The floor of a draw-out circuit breaker, which may weigh 200 kg, ties the frame together and slides with it into an indoor cell; 600 a year. From the centreline, front edge and cell's rails, two 5 mm side plates (520 over their outsides, 68 to 456 back) and a back panel behind them stand at height 18, above two 15 mm square runners, also 520 outside and 6 to 594 back. At 230 each side a 10 x 10 locking bar enters from the rear, a dog 6 thick drops to it at 258 to 282, and its spring and stop need a flat seat from 60 to 111; on the centreline sit a 22 bore lever socket at 52 and an M8 damper at 112, stopping 1.3 J in 4 mm; two M8 earth bolts stand 203 right, at 515 and 540, and cooling air must rise through.

This floor passes the breaker's weight to the rails and leaves the locking bars free beneath it. It is laser-cut from 3 mm S235, folded and welded into the frame. The side plates stand directly over the runners, so their load squeezes the sheet and doesn't bend it. Front and rear edges are folded down 18, level with the runners' undersides; they stiffen the 490 span between the runners, where the damper pushes with about 1.3 J / 4 mm = 325 N.

The sheet's underside, at 15, clears the 10 mm bars by 5. Notches 16 wide in the rear fold give each bar 3 a side, and run 12 forward, past the bend. Slots of 12 x 31 give the dogs 3 a side. A 390 x 240 opening lets air up to the poles. Damper and earth bolts have 9 mm holes, the socket 22. A 5 mm slot and five 6 mm holes are also cut.

The model, in build123d:

```python
"""Base."""

import math
from build123d import *

CUT = Mode.SUBTRACT
BOTH = (-1, 1)


def polar(centre, radius, angle):
    return centre[0] + radius * math.cos(math.radians(angle)), centre[1] + radius * math.sin(math.radians(angle))


def heading(a, b):
    return math.degrees(math.atan2(b[1] - a[1], b[0] - a[0]))


def pair(u, v):
    return [(-u, v), (u, v)]


CLEAR = {3: 3.4, 4: 4.5, 5: 5.5, 6: 6.6, 8: 9, 10: 11}  # ISO 273 medium
HALF = 260
BASE_T = 3
SKID = 15
BASE_L = 600
BASE_TOP = BASE_T + SKID
BASE_OPENING = (195, 200, 440)  # half width, from y, to y
BASE_SLOT, BASE_SLOT_W = [(215, 67), (215, 123)], 5
WINDOW_R = 10
SOCKET_Y = 52
EARTH_AT = (203, 610)
EARTH_SCREWS = (515, 540)
REST_Y = 112
RELEASE_X = 230
DOG_Y = 270
LOCK_BAR = (10, 10)  # width and height of the two notched bars on the cell's floor, which pass under the base
DOG_HALF = 12


def outline(corners, mode=Mode.ADD):
    """A closed outline through corners (u, v) or (u, v, radius)."""
    turns = []
    for before, corner, after in zip([corners[-1], *corners], corners, [*corners[1:], corners[0]]):
        p, radius = Vector(corner[:2]), corner[2] if len(corner) > 2 else 0
        if radius:
            a, b = (Vector(before[:2]) - p).normalized(), (Vector(after[:2]) - p).normalized()
            half = math.acos(a.dot(b)) / 2
            turns.append((p + a * radius / math.tan(half), p + (a + b).normalized() * (radius / math.sin(half) - radius), p + b * radius / math.tan(half)))
        else:
            turns.append((p,))
    closed(turns, mode)


def closed(turns, mode):
    edges = []
    for turn, following in zip(turns, [*turns[1:], turns[0]]):
        if len(turn) == 3:
            edges.append(Edge.make_three_point_arc(*turn))
        if (turn[-1] - following[0]).length > 1e-6:
            edges.append(Edge.make_line(turn[-1], following[0]))
    face = Face(Wire(edges))
    add(face if face.normal_at().Z > 0 else -face, mode=mode)


def eyes(*circles, mode=Mode.ADD):
    """A lever or slot: the outline drawn tight round circles (centre, radius), listed anticlockwise."""
    normals = [heading(a, b) - math.degrees(math.acos((ra - rb) / math.dist(a, b))) for (a, ra), (b, rb) in zip(circles, [*circles[1:], circles[0]])]
    closed([tuple(Vector(polar(c, r, start + k * ((end - start) % 360) / 2)) for k in range(3)) for (c, r), start, end in zip(circles, [normals[-1], *normals], normals)], mode)


def strip(path, thickness, radius):
    """The section of bent sheet: one face follows path, and the metal lies to its left."""
    ways = [heading(a, b) for a, b in zip(path, path[1:])]
    near, far = [], []
    for point, before, after in zip(path, [ways[0], *ways], [*ways, ways[-1]]):
        bend = (after - before + 180) % 360 - 180
        near.append((*point, bool(bend) * (radius + thickness * (bend > 0))))
        far.append((*polar(point, thickness / math.cos(math.radians(bend / 2)), before + bend / 2 + 90), bool(bend) * (radius + thickness * (bend < 0))))
    outline(near + far[::-1])


def patch(u0, u1, v0, v1, radius=0, mode=Mode.ADD):
    outline([(u0, v0, radius), (u1, v0, radius), (u1, v1, radius), (u0, v1, radius)], mode)


def boss(axis, places, d, start, end, mode=Mode.ADD):
    """Cylinders along axis, from start to end, at places in the other two coordinates."""
    mid = (start + end) / 2
    with Locations(*[{"x": (mid, u, v), "y": (u, mid, v), "z": (u, v, mid)}[axis] for u, v in places]):
        Cylinder(d / 2, abs(end - start), rotation={"x": (0, 90, 0), "y": (90, 0, 0), "z": (0, 0, 0)}[axis], mode=mode)


def drill(axis, places, d, start=-800, end=800):
    boss(axis, places, d, start, end, CUT)


with BuildPart() as base:
    with BuildSketch(Plane.YZ):
        strip([(BASE_L, 0), (BASE_L, BASE_TOP), (0, BASE_TOP), (0, 0)], BASE_T, BASE_T)
    extrude(amount=HALF, both=True)
    with BuildSketch():
        patch(-BASE_OPENING[0], *BASE_OPENING, WINDOW_R)
        eyes(*((end, BASE_SLOT_W / 2) for end in BASE_SLOT))
        for s in BOTH:
            patch(s * RELEASE_X - 6, s * RELEASE_X + 6, DOG_Y - DOG_HALF - 2, DOG_Y + DOG_HALF + 5, 2)  # the dogs pass
            patch(s * RELEASE_X - LOCK_BAR[0] / 2 - 3, s * RELEASE_X + LOCK_BAR[0] / 2 + 3, BASE_L - 4 * BASE_T, BASE_L + 5, 2)  # the cell's locking bars pass
    extrude(amount=BASE_TOP, mode=CUT)
    drill("z", [(0, SOCKET_Y)], 22)
    drill("z", [(0, REST_Y)], CLEAR[8])
    drill("z", [(124, 32), (183, 32), *pair(221, 32), (126, 568)], 6)
    drill("z", [(EARTH_AT[0], y) for y in EARTH_SCREWS], CLEAR[8])  # the earth bar's seat is masked from the paint and greased

result = base.part
```
